Please close the open ends of a monitor arm's joints. Each end is a steel tube, 20 mm outside with a 0.5 mm chamfer, and has an unpainted bore of 17 mm, 12 mm deep.

Two of the three ends on each arm hold a joint's screw: measured inward from the end face, its head, 10.5 mm across, begins at 3.7 mm, and disc springs 16 mm across begin at 7 mm. Both places are for a tight screw: backed off for less drag until the springs are slack, it lets both come 0.75 mm nearer the end face, where the springs, being cones, have their outer rim at 6.6 mm. They turn against the tube, so nothing may touch them. Two ends face downward, and the cover must stay in by itself. It comes out by hand or with a blade when the joint's drag is reset, and goes back in. No load but its own weight and a passing hand. Black, dry rooms, 150,000 a year.

Polypropylene bends often without cracking, which suits a cover that is taken out and put back, and at this number a moulded piece is cheap.

The head is 19 mm across, the flat left inside the tube's chamfer, and 1.4 mm high at the middle of its low dome. Under it a hollow spigot of 17.09 mm goes into the bore. Slits of 2 mm split it into four fingers, each with a bead near the tip that measures 17.4 mm across. The fingers spring in as the cap is pressed home, and the beads then hold it by friction, also upside down.

The spigot is 6.5 mm long and ends 0.5 mm before the disc springs when the screw is tight. Half a turn back, 0.2 mm is left, and with slack springs, a setting without drag, only 0.04 mm. The tolerances of spigot, tube and springs can use that up, and the spigot then touches the springs, which the brief forbids. It must be shortened to 6 mm, beads and all, which leaves 0.5 mm even there. Its hollow is over 14 mm wide and clears the 10.5 mm screw head all round. The beads need slides in the mould.

The part in CadQuery (millimetres):

```python
"""Boss cap."""

from math import asin, cos, radians, sin, tan
import cadquery as cq

CAP_T, CAP_DOME = 1, 0.4
CAP_WALL, CAP_SLIT = 1.2, 2  # four springy fingers with a bead near their tips
BOSS_D = 20
EDGE = 0.5
WELL_D = 17
BOSS_SPIGOT = (WELL_D, 6.5, 0.4)
DRAFT = 1
PRESS = 0.09
SLOPE = tan(radians(DRAFT))


def spigot(bore, depth, grip):
    """The outside of a cap's spigot, with a bead near its tip."""
    r, bead = (bore + PRESS) / 2, (bore + grip) / 2
    return (
        cq.Workplane("XZ")
        .polyline([(0, 0), (0, -depth), (r - 0.3, -depth), (bead, 1 - depth), (bead, 2 - depth), (r, 3 - depth), (r, 0)])
        .close()
        .revolve(360, (0, 0, 0), (0, 1, 0))
    )


def make_cap(head, bore, depth, grip):
    """A low domed head on a slit spigot that springs against a bore."""
    rim, hollow = (head / 2 - CAP_T * SLOPE, CAP_T), bore / 2 - CAP_WALL
    top = CAP_T + CAP_DOME
    dome_r = (rim[0] ** 2 + CAP_DOME**2) / (2 * CAP_DOME)
    half = asin(rim[0] / dome_r) / 2
    cap = (
        cq.Workplane("XZ")
        .moveTo(0, 0)
        .lineTo(head / 2, 0)
        .lineTo(*rim)
        .threePointArc((dome_r * sin(half), top - dome_r * (1 - cos(half))), (0, top))
        .close()
        .revolve(360, (0, 0, 0), (0, 1, 0))
        .edges(cq.selectors.RadiusNthSelector(0))  # the rim, the smallest circle
        .fillet(0.6)
    )
    cap = cap.union(spigot(bore, depth, grip))
    cap = cap.cut(cq.Workplane("XY", origin=(0, 0, -depth)).circle(hollow).extrude(depth, taper=DRAFT))

    slit = CAP_SLIT / 2
    slit_top = slit - depth * tan(radians(2 * DRAFT))
    for plane in ("XZ", "YZ"):
        cap = cap.cut(
            cq.Workplane(plane)
            .polyline([(-slit, -depth), (slit, -depth), (slit_top, 0), (-slit_top, 0)])
            .close()
            .extrude(head, both=True)
        )
    return cap


result = make_cap(BOSS_D - 2 * EDGE, *BOSS_SPIGOT)
```
